Under an aircraft's hub hangs a power board with live solder joints, and battery packs slide in just beneath. We need a guard between them that also carries the two battery sockets.

Datum: hub centre in plan, nose to −y; heights from the board's underside. The board's corners are (±36, −60), (±46, −28), (±15, 26), (±15, 50), rounded to 4 mm. Its joints stand 2 mm proud. M3 screws come from below through guard and board at (±30, −54) and (0, 37). Each socket sits level with the board's underside and has ears with M3 fixings at (±72, −25) and (±72, −55). Plugs are pushed and pulled sideways by hand, up to 60 N. A pack's top passes 8.3 mm below the board at its highest and must find nothing to catch on. 100 a year, no moulds.

A pan with two wings, in one piece, covers the joints and holds the sockets. I print it in PA12 powder: it insulates, is tough, and needs no mould at 100 a year. It prints lying flat.

The pan follows the board's outline. Its floor is 1.2 mm thick and 3 mm below the board, so the joints keep 1 mm of air. A 1.6 mm rim and three 10 mm bosses meet the board, and the screws clamp through the bosses without bending the floor.

The wings span 166 mm and are 42 mm deep. Outside the pan they are solid, 4.2 mm thick. The plugs' push and pull runs in the plane of this plate, its stiff direction.

All seven holes have recesses 1.8 mm deep, which hide the screw heads. With a 0.6 mm chamfer round the lower edge, nothing catches a pack. At 4.2 mm in all, the guard leaves 4.1 mm above a lifted pack.

The part in FreeCAD (millimetres):

```python
"""Board guard. A hard pan over the board's live joints, smooth toward the batteries, with a wing for each battery socket.
z = 0 is the guard's underside; the board's underside lies at z = 4.2."""

import math

import FreeCAD as App
import Part
from FreeCAD import Vector

HOLE = 3.2
HUB_CORNER = 4
BOARD_CORNER = 4
BOARD_OUTLINE, BOARD_POSTS = [(36, -60), (46, -28), (15, 26), (15, 50)], [(30, -54), (-30, -54), (0, 37)]
GUARD_FLOOR, GUARD_ROOM, GUARD_RIM, GUARD_BOSS, GUARD_RECESS = 1.2, 3, 1.6, 10, (6.4, 1.8)  # the board's joints stand 2 proud
POWER_AT = (67, -40)
POWER_EAR_X = 5
POWER_EAR_PITCH = 30
GUARD_WING = (83, 42)


def both_sides(points):
    return [(side * x, y) for x, y in points for side in (1, -1)]


SOCKET_BOLTS, SOCKET_POSTS = (both_sides([(POWER_AT[0] + POWER_EAR_X, POWER_AT[1] + end * POWER_EAR_PITCH / 2)]) for end in (-1, 1))
GUARD_POSTS = BOARD_POSTS + SOCKET_POSTS


def rounded_face(points, radius):
    """A flat face through the points, with every corner rounded."""
    corners = [Vector(x, y, 0) for x, y in points]
    arcs = []
    for i, corner in enumerate(corners):
        back = (corners[i - 1] - corner).normalize()
        ahead = (corners[(i + 1) % len(corners)] - corner).normalize()
        half = back.getAngle(ahead) / 2
        reach = radius / math.tan(half)
        middle = (back + ahead).normalize() * (radius / math.sin(half) - radius)
        arcs.append((corner + back * reach, corner + middle, corner + ahead * reach))
    edges = []
    for i, (start, middle, end) in enumerate(arcs):
        edges.append(Part.LineSegment(arcs[i - 1][2], start).toShape())
        edges.append(Part.Arc(start, middle, end).toShape())
    return Part.Face(Part.Wire(edges))


def board_sketch():
    return rounded_face(BOARD_OUTLINE + [(-x, y) for x, y in reversed(BOARD_OUTLINE)], BOARD_CORNER)


outline, height = board_sketch(), GUARD_FLOOR + GUARD_ROOM
wing_x, wing_low, wing_high = GUARD_WING[0], POWER_AT[1] - GUARD_WING[1] / 2, POWER_AT[1] + GUARD_WING[1] / 2
wings = rounded_face([(-wing_x, wing_low), (wing_x, wing_low), (wing_x, wing_high), (-wing_x, wing_high)], HUB_CORNER)

up = Vector(0, 0, height)
guard = outline.extrude(up).fuse(wings.extrude(up)).removeSplitter()
guard = guard.makeChamfer(0.6, [e for e in guard.Edges if e.CenterOfMass.z < 0.01])

# room for the joints, with a boss left standing at each board post
room = outline.makeOffset2D(-GUARD_RIM).translated(Vector(0, 0, GUARD_FLOOR)).extrude(Vector(0, 0, GUARD_ROOM))
bosses = [Part.makeCylinder(GUARD_BOSS / 2, height + 2, Vector(x, y, -1)) for x, y in BOARD_POSTS]
for boss in bosses:
    room = room.cut(boss)
guard = guard.cut(room)

# screw holes, recessed from the underside
for x, y in GUARD_POSTS + SOCKET_BOLTS:
    guard = guard.cut(Part.makeCylinder(HOLE / 2 + 0.1, height + 2, Vector(x, y, -1)))
    guard = guard.cut(Part.makeCylinder(GUARD_RECESS[0] / 2, GUARD_RECESS[1] + 1, Vector(x, y, -1)))

result = guard.removeSplitter()
Part.show(result)
```
